A micrometer's main nut wears, and a gauge room has to take up the play with a pin spanner. The main nut is the end of a fixed steel sleeve, cut by three lengthwise slits, in which an M8 x 0.5 spindle runs. Forward from the sleeve's rear end, its outside is a cone growing from 9.5 to 10.3 mm over the first 2 mm, then an M11 x 0.5 thread from 4.7 to 8.7 mm. This piece must close the slit end evenly by up to 0.5 mm on the diameter and stay where it is set. A thimble with a 15.4 mm bore passes over it, and its inner shoulder stops 1 mm behind the sleeve's end. The yearly number is 20,000.

Turning the piece should squeeze the sleeve a little at a time, so it is a ring with a thread at one end and a matching cone at the other. The cone's diameter changes by 0.4 mm per millimetre, so one turn of 0.5 mm closes the nut by 0.2 mm. The full 0.5 mm takes about 1.3 mm of advance. The internal thread is therefore 5.4 mm long over a 4 mm male thread, to leave room for that travel.

Brass C360 turns cleanly and slides on the steel cone without seizing. The outside is 13.5 mm, which leaves 1.25 mm of wall over the thread and almost 1 mm of clearance in the thimble. At 8.7 mm long, the ring ends level with the sleeve and keeps clear of the thimble's shoulder.

One radial 1.5 mm hole takes the spanner's pin. It lies behind the thread, so drilling leaves no burr in it.

The model, in FreeCAD:

```python
"""Taper nut. z runs backward from its threaded front end, so the sleeve's rear end is at z = 8.7.

NUT_END and the names in _X are places along the spindle, from the face of the micrometer's anvil.
"""

import FreeCAD as App
import Part
from FreeCAD import Vector

LEAD = 0.5
EDGE = 0.3
BARREL_R = 11.5
NUT_END = 126
NUT_OUTER_D = 11
NUT_CONE = (10.3, 9.5, 2)
TAPER_NUT_X = 117.3
TAPER_NUT_D = 13.5
TAPER_NUT_THREAD = 5.4
TOMMY_D = 1.5
NUT_SPANNER_X = 123.6


def step(d, start, end, first=0, last=0):
    """One diameter from start to end, with a chamfer at its first and last edge."""
    return [(d - 2 * first, start)] * bool(first) + [(d, start + first), (d, end - last)] + [(d - 2 * last, end)] * bool(last)


def shifted(outline, origin):
    return [(d, z - origin) for d, z in outline]


CONE_X = NUT_END - NUT_CONE[2]
TAPER_NUT = step(TAPER_NUT_D, 0, NUT_END - TAPER_NUT_X, EDGE, EDGE)
TAPER_NUT_BORE = shifted([*step(NUT_OUTER_D, TAPER_NUT_X, TAPER_NUT_X + TAPER_NUT_THREAD), *step(NUT_OUTER_D - LEAD, TAPER_NUT_X + TAPER_NUT_THREAD, CONE_X - 0.5),
                          (NUT_CONE[1], NUT_END)], TAPER_NUT_X)


def turned(outside, inside):
    """A round piece; inside is the outline of its bore."""
    section = [Vector(d / 2, 0, z) for d, z in outside + inside[::-1]]
    face = Part.Face(Part.makePolygon(section + section[:1]))
    return face.revolve(Vector(0, 0, 0), Vector(0, 0, 1), 360)


def radial_hole(d, z):
    """A hole through the -x wall of a round piece."""
    return Part.makeCylinder(d / 2, BARREL_R, Vector(0, 0, z), Vector(-1, 0, 0))


result = turned(TAPER_NUT, TAPER_NUT_BORE).cut(radial_hole(TOMMY_D, NUT_SPANNER_X - TAPER_NUT_X))
Part.show(result)
```
